Last gear in the drive of a window cleaning robot's disc; 100,000 a year. It should run quietly in grease and turn a shaft to and fro without play. Heights are from the shaft's collar, on which the gear sits.

- Driven by a bronze pinion: 10 teeth, module 1, 20° pressure angle, profile shift +0.35, 30 mm away, from -0.2 to 8.1. Ratio 5 to 1.
- The shaft is 8 mm, with four flats 6.4 across, from the collar up to 12.8, where a bearing's inner ring begins.
- A worm wheel turns above 8.1 and comes within 9.5 mm of the shaft's axis.
- The case's wall is at radius 26.2 and its floor at -0.7.
- Output torque: 2.2 N m at most, reversing about once a second.

A ratio of 5 on a 10-tooth pinion gives 50 teeth. The pinion's shift of +0.35 is balanced by -0.35 here, which keeps the distance at 30 mm. Nylon 6 runs quietly against bronze and is moulded with its teeth.

At 2.2 N m a tooth carries 2.2 / 0.025 = 88 N. Over a face of 7.3 mm that is about 30 MPa at the root; its life under reversal is to be tested. Sharp corners at the root would nearly double that stress just where nylon bent to and fro cracks. Each corner therefore has a radius of 0.3 mm, with which it still adds about half. The radius clears the pinion's tips by 0.2 mm.

Solid, the gear would shrink unevenly. Both faces are therefore recessed to a 2 mm web in mid-face, with six ribs between hub and rim.

The hub goes on above the teeth to 12.3, half a millimetre short of the bearing. At 12.4 mm across it clears the worm wheel, and it gives the square its full length. The square is 0.05 mm tight on the flats, which takes out the play.

The model, in FreeCAD:

```python
"""Output gear."""

import math
import FreeCAD as App
import Part
from FreeCAD import Vector

WALL = 2
RIB_DRAFT = 0.6
FIT = 0.05  # interference of a press fit in plastic
SPUR_M = 1
GEAR_TEETH = 50
SPUR_SHIFT = 0.35
ROOT_R = 0.3  # in the corners at the teeth's roots, where they bend to and fro
PRESSURE_ANGLE, BACKLASH = 20, 0.08
WHEEL_ANGLE = 44
GEAR_Z, GEAR_FACE, GEAR_HUB, GEAR_RIM = 33.7, 7.3, 13, 20
UPPER_BEARING_Z = 46.5
SHAFT_D = 8
SHAFT_FLATS = 6.4


def slope(degrees):
    return math.tan(math.radians(degrees))


def polar(r, degrees):
    return Vector(r * math.cos(math.radians(degrees)), r * math.sin(math.radians(degrees)), 0)


def post(d, root, tip, draft=RIB_DRAFT):
    """A drafted round, d across at its tip."""
    height = abs(tip - root)
    return Part.makeCone(d / 2 + height * slope(draft), d / 2, height, Vector(0, 0, root), Vector(0, 0, tip - root))


def block(x0, x1, y0, y1, z0, z1):
    return Part.makeBox(x1 - x0, y1 - y0, z1 - z0, Vector(x0, y0, z0))


def ring_rib(r0, r1, root, tip, draft):
    return post(2 * r1, root, tip, draft).cut(post(2 * r0, root, tip, -draft))


def square_drive(fit, height):
    """The output shaft's four flats, fit larger across."""
    half = (SHAFT_FLATS + fit) / 2
    return Part.makeCylinder((SHAFT_D + fit) / 2, height).common(block(-half, half, -half, half, 0, height))


def teeth(module, count, shift, phase, corner, thinner=BACKLASH):
    """Involute teeth in the plane square to their axis, the first centred on the angle phase; corner is the radius at their roots."""
    angle, pitch = math.radians(PRESSURE_ANGLE), module * count / 2
    base, tip, root = pitch * math.cos(angle), pitch + module * (1 + shift), pitch - module * (1.25 - shift)
    involute = lambda a: math.tan(a) - a
    half = lambda r: math.degrees((math.pi / 2 + 2 * shift * math.tan(angle)) / count - thinner / (2 * pitch) + involute(angle) - involute(math.acos(min(base / r, 1))))
    lean = math.acos(min(base / (root + corner), 1))  # of the flank, where the corner's radius runs into it
    low = root + corner * (1 - math.sin(lean))
    beside = lambda a: half(low) + math.degrees(corner * (math.cos(lean) - math.cos(a)) / root)  # along the corner's radius
    edges = []
    for k in range(count):
        at = phase + k * 360 / count
        for side in (-1, 1):
            flank = [polar(r, at + side * half(r)) for r in (low, (low + tip) / 2, tip)]
            edges.append(Part.Arc(*flank).toShape())
            bend = [polar(root + corner * (1 - math.sin(a)), at + side * beside(a)) for a in (lean, (lean + math.pi / 2) / 2, math.pi / 2)]
            edges.append(Part.Arc(*bend).toShape())
        edges.append(Part.LineSegment(polar(tip, at - half(tip)), polar(tip, at + half(tip))).toShape())
        edges.append(Part.LineSegment(polar(root, at + beside(math.pi / 2)), polar(root, at + 360 / count - beside(math.pi / 2))).toShape())
    return Part.Face(Part.Wire(Part.sortEdges(edges)[0]))


web, hub_top = (GEAR_FACE - WALL) / 2, UPPER_BEARING_Z - GEAR_Z - 0.5
gear = teeth(SPUR_M, GEAR_TEETH, -SPUR_SHIFT, WHEEL_ANGLE + 180 / GEAR_TEETH, ROOT_R).extrude(Vector(0, 0, GEAR_FACE))
for face, floor in ((0, web), (GEAR_FACE, web + WALL)):
    gear = gear.cut(ring_rib(GEAR_HUB / 2, GEAR_RIM, face, floor, 2))
gear = gear.fuse(post(GEAR_HUB - 0.6, GEAR_FACE, hub_top))
rib = block(GEAR_HUB / 2 - 1, GEAR_RIM + 1, -0.6, 0.6, 0.5, GEAR_FACE - 0.5)
ribs = [rib.rotated(Vector(0, 0, 0), Vector(0, 0, 1), k * 60) for k in range(6)]
gear = gear.multiFuse(ribs).removeSplitter()
gear = gear.cut(square_drive(-FIT, hub_top))
gear = gear.cut(post(SHAFT_D - 0.6, 0, 0.5, 45))

result = gear.removeSplitter()
Part.show(result)
```
